We need the centre piece of a launch stand for a small quadcopter that stands nose up. It joins four legs and one upright rod, and the craft's tail rests on it.

Take the centre of the top face as datum, 85 mm above the ground. The upright is a 4.5 mm rod on the vertical axis. The legs are 4.5 mm rods, 90 degrees apart, sloping 33.7 degrees below horizontal; their centre lines meet on the axis 1.8 mm below the datum. The feet touch the ground 121 mm from the axis. The tail's tip is a flat ring, 5.5 mm inside and 7.2 outside, and sits on the top face.

The loaded craft weighs 7.6 N. The stand tips before the upright sees more than 0.7 N m, and at that point two legs carry everything. Used on grass, in sun. 300 a year.

Five rods have to be held at fixed angles, four of them in sloping blind holes. A mould would need a slide for each leg, which 300 a year doesn't repay, so I sinter the hub in nylon.

Each leg gets a tube 7.6 mm outside with a 4.8 mm bore, 25.8 deep. The 0.3 mm of play is for glue. At tipping, a leg brings about 4 N at 90 mm from the socket's mouth, or 0.36 N m; spread over some 17 mm of socket that is about 21 N on the wall, which 1.4 mm of nylon carries.

The upright sits 22 mm deep in a central column, 8.8 mm across below the legs' junction. A 2 mm web under each leg tube ties it to the column down to the base, 26.5 mm below the top, so the tubes don't droop as cantilevers. The top is cut flat across the tubes, and those lands carry the tail's tip. Every bore has a 0.3 mm lead-in for the rod.

The part in build123d (millimetres):

```python
"""Stand hub."""

import math
from build123d import *

UP = (Align.CENTER, Align.CENTER, Align.MIN)
DIAGONALS = (45, 135, 225, 315)  # legs
STAND_H = 85
ROD_D = 4.5
LEG_SLOPE = 33.7  # above the floor
HUB_H, HUB_SOCKET_D, HUB_SOCKET_L, HUB_WEB = 26.5, 7.6, 38.8, 2
HUB_COLUMN_D, HUB_COLUMN_Z = 8.8, -9
LEG_START = 13  # the socket's floor, along the leg from the hub's axis
STAND_PIN_IN = 22
GLUE_PLAY = 0.3
ROD_CHAMFER = 0.4
LEG_REACH = 147  # along the leg, from the hub's axis to the foot
LEG_APEX = (LEG_REACH - ROD_CHAMFER) * math.sin(math.radians(LEG_SLOPE)) + ROD_D / 2 * math.cos(math.radians(LEG_SLOPE))
LEAD_IN = 0.3


def polar(radius, angle, z=0.0):
    return (radius * math.cos(math.radians(angle)), radius * math.sin(math.radians(angle)), z)


def turned(points):
    """A solid of revolution from a polygon of (radius, height)."""
    with BuildPart() as solid:
        with BuildSketch(Plane.XZ):
            with BuildLine():
                Polyline(*points, close=True)
            make_face()
        revolve()
    return solid.part


def bore(d, depth):
    """A hole that goes down from z = 0, with a lead-in chamfer."""
    return turned([(0, 0), (d / 2 + LEAD_IN, 0), (d / 2, -LEAD_IN), (d / 2, -depth), (0, -depth)])


def leg_plane(angle, distance, apex):
    """Square to a leg, that far down it from the stand's axis."""
    way = Vector(polar(math.cos(math.radians(LEG_SLOPE)), angle, -math.sin(math.radians(LEG_SLOPE))))
    return Plane(Vector(0, 0, apex) + way * distance, x_dir=polar(1, angle + 90), z_dir=way)


apex = LEG_APEX - STAND_H
heel = leg_plane(0, HUB_SOCKET_L, apex)
with BuildPart() as hub:
    add(turned([(0, -1), (HUB_SOCKET_D / 2 - 0.4, -1), (HUB_SOCKET_D / 2 - 0.4, HUB_COLUMN_Z + 2.5), (HUB_COLUMN_D / 2, HUB_COLUMN_Z), (HUB_COLUMN_D / 2, -HUB_H), (0, -HUB_H)]))
    for angle in DIAGONALS:
        with Locations(leg_plane(angle, 0, apex)):
            Cylinder(HUB_SOCKET_D / 2, HUB_SOCKET_L, align=UP)
        with BuildSketch(Plane.XZ.rotated((0, 0, angle))):  # web under the socket
            toe = heel.origin.X - (heel.origin.Z + HUB_H) * math.tan(math.radians(LEG_SLOPE))
            Polygon((0, apex), (0, -HUB_H), (toe, -HUB_H), (heel.origin.X, heel.origin.Z), align=None)
        extrude(amount=HUB_WEB / 2, both=True)
    split(bisect_by=Plane.XY, keep=Keep.BOTTOM)
    for angle in DIAGONALS:
        with Locations(leg_plane(angle, HUB_SOCKET_L, apex)):
            add(bore(ROD_D + GLUE_PLAY, HUB_SOCKET_L - LEG_START), mode=Mode.SUBTRACT)
    add(bore(ROD_D + GLUE_PLAY, STAND_PIN_IN), mode=Mode.SUBTRACT)

result = hub.part
```
